The plug of a small acid valve passes right through its barrel and must not be pulled out by its handle. This part holds it from below. Heights are from the barrel's lower end face, up being into the barrel.

- The plug ends in an M8 × 1 thread from 0 to −5 mm, cut 0.05 mm full so that it runs stiff. Above it is a 6.7 mm neck, then a flat stop face, 9.7 mm across, at +1.5 mm.
- The barrel's end is 15.8 mm across, with a recess 12 mm across and 1.8 mm deep.
- The part turns with the plug. It must not rub on the barrel or work loose, yet may let the plug rise by no more than 0.2 mm.
- It holds a pull of 100 N at room temperature.
- Gloved fingers must be able to undo it, without tools.
- No metal; acid may drip on it.
- It may reach down to −12 mm.

To stay put, the part must lock against the plug and not the barrel. So it is a ring with a boss that reaches into the recess and tightens on the plug's stop face.

The boss is 1.65 mm high. With its top at +1.5 mm, the ring's face lies at −0.15 mm: clear of the barrel, and within the 0.2 mm of play allowed. At 11.5 mm across, the boss leaves 1.75 mm of wall round the M8 × 1 thread and 0.2 mm of room in the recess.

The ring is 14 mm across, so it overlaps the barrel's end by 1 mm all round. Under 100 N that face bears 100 / 40.8 = 2.5 MPa. Ring and boss together cover the whole threaded tail, and the ring's 5 mm height gives fingers a hold; the smooth rim needs a rubber glove.

It is turned from PTFE rod, which bears acid. Turning and tapping in one chucking lets both working faces share a zero, which keeps the 0.15 mm gap.

CAD program (FreeCAD, mm):

```python
"""Retainer. Origin on its underside, 5.15 mm below the barrel's lower end face; z points up into the barrel."""

import FreeCAD as App
import Part
from FreeCAD import Vector

NECK_H = 1.5
TAIL_D = 8
RING_D, RING_H, RING_CHAMFER = 14, 5, 0.3
END_PLAY = 0.15  # the ring turns with the plug, clear of the barrel even when cold
BOSS_D, BOSS_H = 11.5, NECK_H + END_PLAY  # spans the relief, so that the whole thread is engaged

ring = Part.makeCylinder(RING_D / 2, RING_H)
bottom_edges = [e for e in ring.Edges if e.CenterOfMass.z < RING_H / 4]
ring = ring.makeChamfer(RING_CHAMFER, bottom_edges)
ring = ring.fuse(Part.makeCylinder(BOSS_D / 2, RING_H + BOSS_H))
ring = ring.cut(Part.makeCylinder(TAIL_D / 2, RING_H + BOSS_H + 2, Vector(0, 0, -1)))

result = ring.removeSplitter()
Part.show(result)
```
